Inside the foot housing of a motorised pedal trainer, one piece joins the drive's supports, the housing and some electrical parts to the steel base. The datum is the base's flat top under the crank axis; x runs toward the user, y across, z up.

- The base is a steel box with a 124 mm wide flat top, to which this piece is welded.
- Two upright 3 mm steel plates are welded on it, inner faces 54 mm apart, from x = -30 to 135. One may press down with 1,200 N while the other lifts with 800 N.
- The housing's bosses bear on it from both sides, 92 mm apart, with horizontal M3 screws at x = -131, -14 and 103, z = 9.5.
- A terminal block takes M3 screws at (-108, ±17), a resistor at (-74.85, -10.7) and (-35.15, 10.7). The base has 5 mm holes below for their tips.
- Keep x below -190 free for a cable.
- Dry interior; 4,000 a year.

Some screws come from above and others from the sides, so the piece needs a flat floor and two upright faces. One U of 3 mm S235, laser cut and bent, gives all three without a press tool.

It is 92 mm wide outside, to meet the housing's bosses, and 18 mm high. The side holes start at z = 8, which is only 2 mm above the end of the bend. Cut in the flat, they would lie over the opening of the bending die and be pulled oval, so these six are drilled and tapped after bending. Inside, the legs stand 13 mm clear of the upright plates, which leaves room to weld them.

The length is 278 mm, from x = -143 to 135. That is 12 mm past the last side screw at one end and flush with the plates at the other.

Sheet of 3 mm gives an M3 screw six turns of thread, so these screws need no nuts. The threads are masked when the welded base is powder coated.

CAD program (build123d, mm):

```python
"""Floor channel."""

from build123d import *

BASE_H = 35
BASE_Z = 30
BASE_TOP = BASE_Z + BASE_H / 2
CHANNEL_T, CHANNEL_W, CHANNEL_H, CHANNEL_X = 3, 92, 18, (-143, 135)
SKIRT_SCREW_X, SKIRT_SCREW_Z = (-131, -14, 103), 57
BLOCK_X = -108
BLOCK_Y = 0
BLOCK_SCREWS = (-17, 17)
BRAKE_AT, BRAKE_SCREWS = (-55, 0), ((-19.85, -10.7), (19.85, 10.7))  # brake resistor, 50 W pattern
LOW = (Align.CENTER, Align.CENTER, Align.MIN)
BLOCK_HOLES = [(BLOCK_X, BLOCK_Y + y) for y in BLOCK_SCREWS]
BRAKE_HOLES = [(BRAKE_AT[0] + x, BRAKE_AT[1] + y) for x, y in BRAKE_SCREWS]


def folded(cheek, gap, t, bend):
    """A U of sheet on Z = 0, whose two legs have the cheek's outline (x, z)."""
    box = cheek.bounding_box()
    with BuildPart() as u:
        with BuildSketch(Plane.YZ):
            RectangleRounded(gap + 2 * t, 2 * box.max.Y, bend + t, align=(Align.CENTER, Align.MIN))
            with Locations((0, t)):
                RectangleRounded(gap, 3 * box.max.Y, bend, align=(Align.CENTER, Align.MIN), mode=Mode.SUBTRACT)
        extrude(amount=box.size.X, both=True)
        with BuildSketch(Plane.XZ):
            add(cheek)
        extrude(amount=gap, both=True, mode=Mode.INTERSECT)
    return u.part


def channel_cheek():
    with BuildSketch() as cheek:
        with Locations((CHANNEL_X[0], 0)):
            Rectangle(CHANNEL_X[1] - CHANNEL_X[0], CHANNEL_H, align=Align.MIN)
        fillet(cheek.vertices().group_by(Axis.Y)[-1], 4)
    return cheek.sketch


with BuildPart() as channel:
    add(folded(channel_cheek(), CHANNEL_W - 2 * CHANNEL_T, CHANNEL_T, CHANNEL_T))
    with Locations(*BLOCK_HOLES, *BRAKE_HOLES):
        Cylinder(1.5, CHANNEL_T, align=LOW, mode=Mode.SUBTRACT)  # M3
    with Locations(*[(x, 0, SKIRT_SCREW_Z - BASE_TOP) for x in SKIRT_SCREW_X]):
        Cylinder(1.5, CHANNEL_W, rotation=(90, 0, 0), mode=Mode.SUBTRACT)  # M3

result = channel.part
```
